This propeller lifts one corner of an indoor toy drone and turns anticlockwise seen from above. 400,000 are needed a year.

Datum: the shaft's axis at the top face of the motor can, z up, mm. The steel shaft is 0.8 in diameter and ends at z 7. The motor's bush and its holder reach z 0.4. Around it stands a duct with a bore radius of 19.6 at z −3.5 and 19.7 at z 3, flaring to 21.8 at the rim, z 7.5. For safety from the side, the blades must stay below that rim.

It should lift about 0.083 N at 17,000 rpm and 0.18 N at 25,000. The motor stalls at 3 mN m.

Owners pull it off by hand, and the motor must stay in its friction seat, which holds an estimated 24 to 57 N depending on friction.

Lift within a bore of 19.7 mm radius calls for all the radius there is: 19 mm, which leaves 0.7 mm at the tips. Four blades run from a 7.8 mm chord at 38° near the hub to about 4.8 mm at 15° at the tip.

I mould it in nylon, tough enough for knocks, with blades 0.7 mm thick and edges of 0.6 mm, both square to the chord. The camber thins the trailing edge's true wall to about 0.45 mm near the hub, which is about the least that nylon fills. Seen from above the blades don't overlap, so two mould halves suffice. At 25,000 rpm the tips run at 50 m/s, and the pull at the root stays below 1,130 x 50² / 2 = 1.4 MPa.

The 8.2 mm domed hub is hollowed to a 0.75 mm wall round a slim boss. Its blind bore is 5.8 mm deep and stops on the shaft's end, which holds the hub 0.8 mm above the bush. Three flats, 0.015 mm inside the shaft's surface, do the gripping.

I estimate 15 to 27 N to pull it off, always below the motor's seat at equal friction. Even 15 N at 0.4 mm radius holds 6 mN m, twice the stall torque. Both are to be tested.

The part in build123d (millimetres):

```python
"""Propeller CCW. The origin is on the shaft's axis at the hub's underside, 1.2 mm above the brief's datum; z is up.

MOTOR_Z and PROP_Z are heights above the floor that the drone stands on.
"""

from functools import cache
from math import radians, tan
from build123d import *

SPAN = 102
DRAFT = 1
MOTOR_L = 16
MOTOR_Z = 6.5
SHAFT_D = 0.8
SHAFT_OUT = 7
PROP_Z, PROP_R, BLADES, BETWEEN_BLADES = 23.7, 19, 4, 55
HUB_R, HUB_H, HUB_HOLE_D = 4.1, 5.3, 1.1
HUB_WALL, HUB_CORE_H, HUB_BOSS_D, HUB_STOP_T = 0.75, 8.3, 2.4, 0.8
BORE_D, PROP_GRIP, BORE_MOUTH_D, BORE_LEAD = 0.95, 0.03, 1.2, 1.8  # three flats each bite the shaft by half of PROP_GRIP, so that the propeller pulls off before its motor lifts
BORE_DEPTH = MOTOR_Z + MOTOR_L + SHAFT_OUT - PROP_Z
BLADE_EDGE, BLADE_T = 0.6, 0.7  # both square to the chord
BLADE_ROWS = [(2, 2.1, 5.6, -1.6, 0.7, 0.4), (6.3, 4.2, 5.8, -1.95, 1, 0.7), (10.5, 4.3, 5.1, -2.2, 1.5, 0.65), (14.6, 3.4, 4.1, -2.45, 1.8, 0.45), (19.2, 1.9, 3.2, -2.7, 2, 0.25)]
UP = (Align.CENTER, Align.CENTER, Align.MIN)
DOWN = (Align.CENTER, Align.CENTER, Align.MAX)
FAR = 2 * SPAN


def lean(height, angle=DRAFT):
    """How far a drafted wall moves over this height."""
    return height * tan(radians(angle))


def blade_middle(lead, lead_z, trail, trail_z, camber):
    """The middle of a section's camber line, across and high, and how much longer the chord is than its plan."""
    slant = Vector(lead - trail, lead_z - trail_z).length / (lead - trail)
    return (lead + trail) / 2, (lead_z + trail_z) / 2 + camber * slant, slant


def blade_section(radius, lead, lead_z, trail, trail_z, camber):
    """A cambered blade section with a land at each edge, on a plane square to the blade."""
    across, high, slant = blade_middle(lead, lead_z, trail, trail_z, camber)
    edge, middle = BLADE_EDGE * slant / 2, BLADE_T * slant / 2
    with BuildSketch(Plane.YZ.offset(radius)) as section:
        with BuildLine():
            back, face = (Bezier((trail, trail_z + side * edge), (across, high + camber * slant + side * (2 * middle - edge)), (lead, lead_z + side * edge)) for side in (1, -1))
            Line(back @ 0, face @ 0)
            Line(back @ 1, face @ 1)
        make_face()
    return section.sketch


@cache
def hub_core():
    """The ring-shaped hollow under the dome."""
    inside, boss = HUB_R - HUB_WALL, HUB_BOSS_D / 2
    with BuildPart() as hollow:
        with BuildSketch(Plane.XZ):
            with BuildLine():
                flank = Polyline((boss + lean(HUB_CORE_H), HUB_CORE_H), (boss, 0), (inside, 0), (inside - lean(HUB_H), HUB_H))
                TangentArc(flank @ 1, flank @ 0, tangent=(-lean(1), 1))
            make_face()
        revolve(axis=Axis.Z)
    return hollow.part


crest, dimple = (SHAFT_D - PROP_GRIP) / 2, HUB_H + HUB_R - BORE_DEPTH - HUB_STOP_T
with BuildPart() as blade:
    loft([blade_section(*row) for row in BLADE_ROWS])
    Cylinder(PROP_R, FAR, mode=Mode.INTERSECT)
with BuildPart() as propeller:
    with BuildSketch(Plane.XZ.rotated((0, 0, BETWEEN_BLADES))):
        with BuildLine():
            flank = Polyline((0, HUB_H + HUB_R), (0, 0), (HUB_R, 0), (HUB_R, HUB_H))
            TangentArc(flank @ 1, flank @ 0, tangent=(0, 1))
        make_face()
    revolve(axis=Axis.Z)
    with PolarLocations(0, BLADES):
        add(blade.part)
    add(hub_core(), mode=Mode.SUBTRACT)
    # blind shaft bore with its lead-in; its floor stops on the shaft's end and keeps the hub off the motor
    with BuildSketch():
        Circle(BORE_D / 2)
        RegularPolygon(crest, 3, major_radius=False, mode=Mode.INTERSECT)
    extrude(amount=BORE_DEPTH, mode=Mode.SUBTRACT)
    Cone(BORE_MOUTH_D / 2, crest - PROP_GRIP / 2, BORE_LEAD, align=UP, mode=Mode.SUBTRACT)
    # the hole in the dome
    with Locations((0, 0, HUB_H + HUB_R)):
        Cone(HUB_HOLE_D / 2, HUB_HOLE_D / 2 + lean(dimple), dimple, align=DOWN, mode=Mode.SUBTRACT)

result = propeller.part
```
